Students wire up a bare microcontroller board beside a robotic hand, and it needs a holder that keeps its underside off the bench. The board is 68.6 x 53.4 mm and 1.6 thick; from its corner, its 3.2 mm holes lie at (14, 2.5), (66.1, 7.6), (66.1, 35.5) and (15.3, 50.7), and its solder joints need 3 mm of free height below. The joint nearest to a hole is that of a socket's first pin, at (18.8, 50.8). Sockets and the USB plug must stay reachable from above and from the side at x = 0. The holder is fixed to a flat wooden plate by two 2.5 mm countersunk wood screws, at (12, 26.7) and (56, 26.7), which lie under the board. Plugging in wires presses on the board by hand. 20 holders a year.

Pressing in a wire must not bend the board, so it rests on four posts at its holes and on a narrow rim along most of its edge. Posts and rim are 6.5 mm high over a 3 mm floor, which leaves 3.5 mm for the solder joints. A fully round post at (15.3, 50.7) would foul one of them: it would end 0.5 mm from the middle of the pin at (18.8, 50.8), whose joint is about 1.8 mm across, so the board would stand on that joint and not on its posts. This post is therefore cut flat at x = 17.3, from the floor up; that clears the joint by 0.6 mm and leaves 1.15 mm of wall beside the pilot hole.

The posts are 6 mm thick with 1.7 mm pilot holes, in which 2.2 mm screws cut their own thread. The two plate screws are sunk flush into the floor, so their heads stay clear of the joints above; the board goes on after them.

Nothing rises above the board's underside, so every socket and the USB plug are free. The tray is 75.6 x 58.4 mm with rounded corners. The end away from the USB plug is longer and has three slots.

It is printed flat on its floor in PLA. For 20 a year no mould would pay, and the load is only a finger's push.

CAD program (CadQuery, mm):

```python
"""Controller holder."""

import cadquery as cq

PILOT = {2.2: 1.7, 2.5: 1.9, 2.9: 2.3, 3: 2.3}  # for screws that cut their own thread
CLEAR = {2: 2.3, 2.2: 2.5, 2.5: 2.8, 2.9: 3.2, 3: 3.3, 8: 8.4}
TRAY_FLOOR = 3
UNO_L = 68.6
UNO_W = 53.4
UNO_HOLES = [(14, 2.5), (66.1, 7.6), (66.1, 35.5), (15.3, 50.7)]
HOLDER_H, HOLDER_SCREWS = 6.5, [(12, 26.7), (56, 26.7)]


def block(xs, ys, zs):
    size = [b - a for a, b in (xs, ys, zs)]
    return cq.Workplane("XY", origin=(xs[0], ys[0], zs[0])).box(*size, centered=False)


holder = block((-2, UNO_L + 5), (-2.5, UNO_W + 2.5), (0, HOLDER_H)).edges("|Z").fillet(2.5)
holder = holder.cut(block((1, UNO_L - 1), (0.5, UNO_W - 0.5), (TRAY_FLOOR, HOLDER_H)))

posts = cq.Workplane("XY").pushPoints(UNO_HOLES).circle(6 / 2).extrude(HOLDER_H)
pilots = (
    cq.Workplane("XY", origin=(0, 0, 0.8))
    .pushPoints(UNO_HOLES)
    .circle(PILOT[2.2] / 2)
    .extrude(HOLDER_H - 0.8)
)
holder = holder.union(posts).cut(pilots)

# a flat on the last post, clear of the solder joint at (18.8, 50.8)
holder = holder.cut(block((17.3, 19), (47, UNO_W - 0.5), (TRAY_FLOOR, HOLDER_H)))

for ys in ((9, 22), (25, 33), (43, 51)):
    holder = holder.cut(block((UNO_L + 1.5, UNO_L + 5), ys, (2, 4.6)))

# countersunk wood screws, whose heads lie 0.1 below the tray floor
holder = (
    holder.copyWorkplane(cq.Workplane("XY", origin=(0, 0, TRAY_FLOOR)))
    .pushPoints(HOLDER_SCREWS)
    .cskHole(CLEAR[2.5], 2 * 2.5 + 2 * 0.1, 90)
)

result = holder
```
